When a stacking table withdraws from under a pile of paper, the paper's left edge is gripped between a pad above and a row of fingers below. This part is one finger.

- It is held under a 12 mm thick upright plate whose seat is 3 mm above the table. Two M3 threads in the seat are 24 mm apart, 6 mm from the plate's rear face.
- It slides on a stainless steel table, between rows of 12 mm air valves spaced 91 mm apart.
- The stack floats on a very thin air film. The finger must slip beneath without catching the bottom sheet.
- The pad covers 3.5 to 28.5 mm in front of the plate. On small sheets, one finger alone may take its full 188 N with no table beneath.
- Eight for each machine, 800 a year.

To enter an air film the finger needs almost no front edge. Its top is ground at 10° over the last 15.6 mm, down to a 0.25 mm tip.

Behind the bevel it is 3 mm thick, filling the space under the seat. It is 48 mm long: 12 mm beneath the plate and 36 mm forward, beyond the pad's 28.5 mm. At 44 mm wide it passes between valve rows with 17.5 mm each side.

The worst bending is at the screws, 22 mm from the pad's middle. With the full width of both countersinks left out, 188 N × 22 mm / (30.6 × 3² / 6) = 90 MPa, which phosphor bronze bears. Bronze is chosen for the sliding; stainless on stainless would gall.

The two M3 screws enter from below and are countersunk, so that nothing scratches the table. The blank is laser-cut from sheet, which leaves only countersinking and the ground bevel.

The part in FreeCAD (millimetres):

```python
"""Gripper finger."""

import math
import FreeCAD as App
import Part
from FreeCAD import Vector


def pair(apart, middle=0):
    return [middle - apart / 2, middle + apart / 2]


CLEARANCE = {3: 3.4, 4: 4.5, 5: 5.5, 6: 6.6, 8: 9, 10: 11, 12: 13.5, 16: 17.5}
PLATE_T = 12
FINGER_W, FINGER_L, FINGER_T, FINGER_BEVEL, FINGER_SCREWS = 44, 48, 3, 10, pair(24)
FINGER_TIP = 0.25


def countersink(shape, m, places):
    """Cut screw holes upwards through the finger, with 90 degree sinks at the places."""
    sink = 1.12 * m
    for place in places:
        hole = Part.makeCylinder(CLEARANCE[m] / 2, 2 * FINGER_T, place)
        shape = shape.cut(hole.fuse(Part.makeCone(sink, 0, sink, place)))
    return shape


def outline(points):
    """A face on the XZ plane, at the finger's -y side."""
    corners = [Vector(x, -FINGER_W / 2, z) for x, z in points]
    return Part.Face(Part.makePolygon(corners + corners[:1]))


run = (FINGER_T - FINGER_TIP) / math.tan(math.radians(FINGER_BEVEL))
finger = outline([(0, 0), (FINGER_L, 0), (FINGER_L, FINGER_TIP), (FINGER_L - run, FINGER_T), (0, FINGER_T)]).extrude(Vector(0, FINGER_W, 0))
finger = countersink(finger, 3, [Vector(PLATE_T / 2, y, 0) for y in FINGER_SCREWS])

result = finger.removeSplitter()
Part.show(result)
```
